This lid covers chilled reagent bottles on a rotor and stands still while the rotor turns beneath it. We build 200 a year. The datum is the rotor's axis and the lid's underside, z 0.

A ball bearing, 16 mm outside and 5 wide, carries it at the centre. The rotor's rim, 88 mm in radius, runs 2 mm below. Sample tubes stand up to z 6 from radius 94 outward.

A pipetting needle crosses at z 20, never nearer than 48 mm to the line x 0, and dips at x −65, y 1.5; its shank there is 6 mm thick, and the arm that carries it comes down to z 17. An air duct meets the lid at y 72, with ways at x ±11.5 to ±35.5, z 2.5 to 25.5. Its tongue, 18 wide and 18 high, reaches in to y 64 and holds a 6 × 3 mm magnet at z 9. Cold air must come down on the left at y 4 to 23 and return on the right from y 44. A thin liner closes the underside elsewhere.

The lid has to be low where the needle passes and tall where air flows. So it is a disc of 82 mm radius, 15 mm high, 5 below the crossing needle and 2 below the lowered arm, with a raised band 73 mm wide and 28 high in the middle, where the needle never goes.

PETG printed on the flat underside suits 200 a year. The air ways are grooves open to that face, so they print without support inside, and the liner closes them. Each side has two, 9 mm wide and 23 high, under a 5 mm roof. The left pair starts at y 4, the right pair at y 44.

The needle's hole is 9 mm, 1.5 clear round the shank. The bearing seat is 16.3 mm, bedded in epoxy because a printed bore is not true enough to press. An 18.6 mm slot takes the duct's tongue and keeps the lid from turning, and a 6.2 mm pocket at its end holds the mating magnet. The top has a recess 11 mm deep.

CAD program (FreeCAD, mm):

```python
"""Rotor lid. A ball bearing carries it on the rotor's knob, and the duct's tongue keeps it from turning. Cold air comes in by its left air ways and goes back by the right ones.
Drawn about the rotor's axis, with the underside at z 274: take 274 off a height here to get the brief's z."""

import FreeCAD as App
import Part
from FreeCAD import Vector
from math import acos, atan2, cos, degrees, hypot, radians, sin

UP = Vector(0, 0, 1)
DOWN = Vector(0, 0, -1)
FORE = Vector(0, -1, 0)


def polar(radius, angle, about=(0, 0)):
    return about[0] + radius * cos(radians(angle)), about[1] + radius * sin(radians(angle))


ROTOR_AT = (89, 116)
ARM_AT = (-16, 220)
REACH = 110
REAGENT_R = 65
ROTOR_LID_R, ROTOR_LID_Z, ROTOR_LID_TOP, BAND_W, BAND_TOP, BAND_END = 82, 274, 289, 73, 302, 72


def swing_to(radius):
    """The arm's bearing at which the probe stands over that circle of the large rotor."""
    dx, dy = ROTOR_AT[0] - ARM_AT[0], ROTOR_AT[1] - ARM_AT[1]
    return 360 + degrees(atan2(dy, dx) - acos((REACH**2 + dx**2 + dy**2 - radius**2) / (2 * REACH * hypot(dx, dy))))


LID_PROBE_AT, LID_PROBE_D = polar(REACH, swing_to(REAGENT_R), (ARM_AT[0] - ROTOR_AT[0], ARM_AT[1] - ROTOR_AT[1])), 9
TONGUE_W = 18
TONGUE_Y = 64
TONGUE_TOP = 292
MAGNET_Z = 283
AIR_WAYS, AIR_WAY_W, SUPPLY_Y, RETURN_Y = (16.5, 28), 9, (4, 23), 44
LID_BEARING = (8, 16, 5)


def unified(shape):
    """Merges neighbouring faces on one surface, and neighbouring edges on one curve."""
    unify = Part.ShapeUpgrade.UnifySameDomain(shape, True, True, True)
    unify.build()
    return unify.shape()


def drill(shape, spot, way, d, depth):
    """A hole from this point along way."""
    return unified(shape.cut(Part.makeCylinder(d / 2, depth, Vector(*spot), way)))


def block(xs, ys, zs):
    return Part.makeBox(xs[1] - xs[0], ys[1] - ys[0], zs[1] - zs[0], Vector(xs[0], ys[0], zs[0]))


def turned(profile):
    """Revolves (radius, z) corners about the upright axis."""
    points = [Vector(r, 0, z) for r, z in profile]
    return Part.Face(Part.makePolygon(points + points[:1])).revolve(Vector(0, 0, 0), UP, 360)


rim, top, band = ROTOR_LID_TOP - 3, ROTOR_LID_TOP, BAND_TOP

hump = turned([(0, rim - 2), (ROTOR_LID_R - 2.5, rim - 2), (ROTOR_LID_R - 2.5, rim + 1.5), (42, band), (0, band)])
hump = unified(hump.common(block((-BAND_W / 2, BAND_W / 2), (-ROTOR_LID_R, 0), (rim - 2, band))))
hump = unified(hump.fuse(block((-BAND_W / 2, BAND_W / 2), (-20, BAND_END), (rim - 2, band))))

part = turned([
    (0, ROTOR_LID_Z),
    (ROTOR_LID_R - 3, ROTOR_LID_Z),
    (ROTOR_LID_R, ROTOR_LID_Z + 3),
    (ROTOR_LID_R, rim),
    (ROTOR_LID_R - 8, top),
    (0, top),
])
part = part.makeFillet(3, [e for e in part.Edges if abs(e.CenterOfMass.z - rim) < 0.1])
part = unified(part.fuse(hump))
part = unified(part.cut(block((-ROTOR_LID_R, ROTOR_LID_R), (BAND_END, ROTOR_LID_R), (ROTOR_LID_Z, band))))

sides = Part.makePolygon([Vector(-33, -30, band), Vector(-33, 1, band), Vector(33, 1, band), Vector(33, -30, band)])
front = Part.Arc(Vector(33, -30, band), Vector(0, -38, band), Vector(-33, -30, band)).toShape()
pocket = Part.Face(Part.Wire(sides.Edges + [front])).extrude(DOWN * 11)
pocket = pocket.makeFillet(3, [e for e in pocket.Edges if e.BoundBox.ZLength > 10])
part = unified(part.cut(pocket))

part = drill(part, (*LID_PROBE_AT, top), DOWN, LID_PROBE_D, top - ROTOR_LID_Z)
part = unified(part.cut(block((-TONGUE_W / 2 - 0.3, TONGUE_W / 2 + 0.3), (TONGUE_Y, BAND_END), (ROTOR_LID_Z, TONGUE_TOP + 0.5))))
for side, start in ((-1, SUPPLY_Y[0]), (1, RETURN_Y)):
    for x in AIR_WAYS:
        part = unified(part.cut(block((side * x - AIR_WAY_W / 2, side * x + AIR_WAY_W / 2), (start, BAND_END), (ROTOR_LID_Z, band - 5))))
part = drill(part, (0, TONGUE_Y, MAGNET_Z), FORE, 6.2, 3)
for d, depth in ((LID_BEARING[1] + 0.3, LID_BEARING[2]), (LID_BEARING[1] - 2.4, LID_BEARING[2] + 1)):  # the bearing is bedded in epoxy
    part = drill(part, (0, 0, ROTOR_LID_Z), UP, d, depth)

result = part
Part.show(result)
```
